- Job: left rear leg of a knock-down lounge chair, which also carries one pivot of a tilting back. It leans 2 degrees rearward.
- All heights are along the leg from the centre of its foot.
- Side rail at 287 mm, from the front, rising 3.5 degrees forward from square. Cross rail at 330 mm, from the inner side. Both ends are cones of 6 degrees included, 19 mm across at a tip 31 mm beyond the leg's axis.
- Pivot at 525 mm: an M6 x 65 socket screw from outside, head 10 x 6 mm, on 12 mm washers that take up 2.3 mm. Its tip must reach 37.7 mm past the inner face, and its head may not stand out.
- Arm webbing crosses the top at 545 mm and hooks on two 3.5 mm screws in the rear face at 479 mm, 18 mm apart.
- Lower strap: two 3.5 mm screws in the inner face at 232 mm, 16 mm apart, centred 3 mm forward, on a line falling 3.3 degrees forward.
- Loads: 380 N forward at the top; at the pivot, 225 N rearward and about 400 N inward.
- Damp air, some rain.
- Yearly need: 3,000, plus 3,000 of the opposite hand.

The pivot screw settles the depth of its recess. Of its 65 mm, 37.7 mm goes past the inner face and 2.3 mm into washers, which leaves 25 mm for wood. In a 41 mm post that makes a counterbore 16 mm deep. It is 15.5 mm wide, which clears the washers, and the head ends up nearly 8 mm below the surface. The 6.5 mm hole lets the screw turn. The canvas's 400 N puts about 5 MPa on the wood under the washer.

The post is 41 mm square beech, routed and varnished. The arm's pull has a 258 mm lever to the side rail, so 98 N m. With 16.6 mm of wood left beside that socket, the stress is about 21 MPa. The two sockets keep at least 20 mm of wood between them.

The top is rounded to 14 mm for the webbing. The foot tapers to 26 mm and is cut to stand flat at the 2 degree lean.

CAD program (FreeCAD, mm):

```python
"""Rear leg left."""

import FreeCAD as App
import Part
from FreeCAD import Vector
from math import atan2, cos, degrees, radians, sin, tan

side_length = 580
tip_d = 19
tip_proud = 10.5
cone_angle = 6  # included
cone_grip = 0.05  # a cone that is tapped home is this much larger than its socket
leg = 41
leg_ease = 2
leg_lean = 2  # degrees to the rear
top_r = 14
foot = 26
foot_r = 3
taper_high = 130
rear_high = 545
rear_cross_z = 330
front_side_z = 337
socket_tilt = 3.5  # the side rail against the square of the leg
pivot_z = 525
recess_d = 15.5
recess_deep = 16
rear_arm_drop = 66
rear_strap_z = 232
screw_pitch = 18
pilot_d, pilot_deep = 2.5, 23
strap_tuck_x = 3
strap_pitch = 16
buckle_x, buckle_z = 8, 226
bolt_hole = 6.5
cone_slope = tan(radians(cone_angle / 2))
tip_reach = leg / 2 + tip_proud
side_span = side_length - 2 * tip_reach
leg_gap = side_span * cos(radians(socket_tilt))
rear_rise = leg_gap * tan(radians(leg_lean))
rear_side_z = front_side_z - side_span * sin(radians(socket_tilt)) - rear_rise
foot_rise = foot / 2 * tan(radians(leg_lean))
front = App.Placement(Vector(-leg_gap / cos(radians(leg_lean)) / 2, 0, 0), App.Rotation(Vector(0, 1, 0), leg_lean))
rear = front * App.Placement(Vector(leg_gap, 0, rear_rise), App.Rotation())
rear_anchor = rear.multVec(Vector(0, 0, rear_strap_z))
buckle_at = Vector(buckle_x, 0, buckle_z)


def socket_r(s):
    """Radius of a rail's socket, s from the leg's middle toward its wide end."""
    return (tip_d - cone_grip) / 2 + (tip_reach + s) * cone_slope


def taper_middle(way, foot_end):
    """Middle of the arc that leaves the straight leg upright and ends at the foot's corner."""
    inset, drop = (leg - foot) / 2, taper_high - foot_end
    radius = (inset**2 + drop**2) / (2 * inset)
    half_turn = atan2(inset, drop)
    return way * (leg / 2 - radius * (1 - cos(half_turn))), taper_high - radius * sin(half_turn)


def leg_outline(across, high, foot_ends):
    """Straight above, with a curved taper to the foot, whose two corners lie at foot_ends."""

    def at(u, z):
        return across * u + Vector(0, 0, z)

    left, right = at(-leg / 2, taper_high), at(leg / 2, taper_high)
    top_left, top_right = at(-leg / 2, high), at(leg / 2, high)
    foot_left, foot_right = at(-foot / 2, foot_ends[0]), at(foot / 2, foot_ends[1])
    sides = [
        Part.LineSegment(left, top_left),
        Part.LineSegment(top_left, top_right),
        Part.LineSegment(top_right, right),
        Part.Arc(right, at(*taper_middle(1, foot_ends[1])), foot_right),
        Part.LineSegment(foot_right, foot_left),
        Part.Arc(foot_left, at(*taper_middle(-1, foot_ends[0])), left),
    ]
    return Part.Face(Part.Wire([side.toShape() for side in sides]))


def spans_cheeks(edge):
    """Whether an edge runs from one cheek of the leg to the other."""
    return edge.Vertexes[0].Y * edge.Vertexes[-1].Y < 0


def leg_side(high):
    """From the side: the top is rounded for the arm, and the foot is cut to stand flat."""
    outline = leg_outline(Vector(1, 0, 0), high, (-foot_rise, foot_rise))
    side = outline.translated(Vector(0, -leg, 0)).extrude(Vector(0, 2 * leg, 0))
    top = [edge for edge in side.Edges if spans_cheeks(edge) and edge.CenterOfMass.z > high - 1]
    side = side.makeFillet(top_r, top)
    bottom = [edge for edge in side.Edges if spans_cheeks(edge) and edge.CenterOfMass.z < foot_r]
    return side.makeFillet(foot_r, bottom)


def leg_front(high):
    outline = leg_outline(Vector(0, 1, 0), high + leg, (-foot_rise, -foot_rise))
    return outline.translated(Vector(-leg, 0, 0)).extrude(Vector(2 * leg, 0, 0))


def fall(start, end):
    return degrees(atan2(start.z - end.z, end.x - start.x))


strap_fall = fall(rear_anchor, buckle_at) - leg_lean
facing = -1
inward = 1


def pilots():
    """The mouths of a leg's screw holes: two for the lower strap, two for the arm.

    Each comes with the direction in which it is drilled.
    """
    strap_run = Vector(cos(radians(strap_fall)), 0, -sin(radians(strap_fall)))
    strap = Vector(0, inward * leg / 2, rear_strap_z) + strap_run * strap_tuck_x
    arm = Vector(-facing * leg / 2, 0, rear_high - rear_arm_drop)
    return [
        (place + run * (way * pitch / 2), drill)
        for place, run, drill, pitch in (
            (strap, strap_run, Vector(0, -inward, 0), strap_pitch),
            (arm, Vector(0, 1, 0), Vector(facing, 0, 0), screw_pitch),
        )
        for way in (-1, 1)
    ]


def socket(middle, toward):
    """A rail's socket through the leg, with its wide end toward the given direction."""
    return Part.makeCone(
        socket_r(-tip_reach), socket_r(tip_reach), 2 * tip_reach, middle - toward * tip_reach, toward
    )


side_way = Vector(facing * cos(radians(socket_tilt)), 0, -facing * sin(radians(socket_tilt)))
cross_way = Vector(0, inward, 0)

# the rims of the two cheeks, without the seam where the taper begins
post = leg_side(rear_high).common(leg_front(rear_high))
rims = [
    edge for edge in post.Edges if not spans_cheeks(edge) and abs(edge.CenterOfMass.z - taper_high) > 1
]
post = post.makeFillet(leg_ease, rims)

post = post.cut(socket(Vector(0, 0, rear_side_z), side_way))
post = post.cut(socket(Vector(0, 0, rear_cross_z), cross_way))
for mouth, drill in pilots():
    post = post.cut(Part.makeCylinder(pilot_d / 2, pilot_deep, mouth, drill))

pivot = Vector(0, -inward * leg / 2, pivot_z)
post = post.cut(Part.makeCylinder(recess_d / 2, recess_deep, pivot, cross_way))
post = post.cut(Part.makeCylinder(bolt_hole / 2, 2 * leg, pivot, cross_way))

result = post
Part.show(result)
```
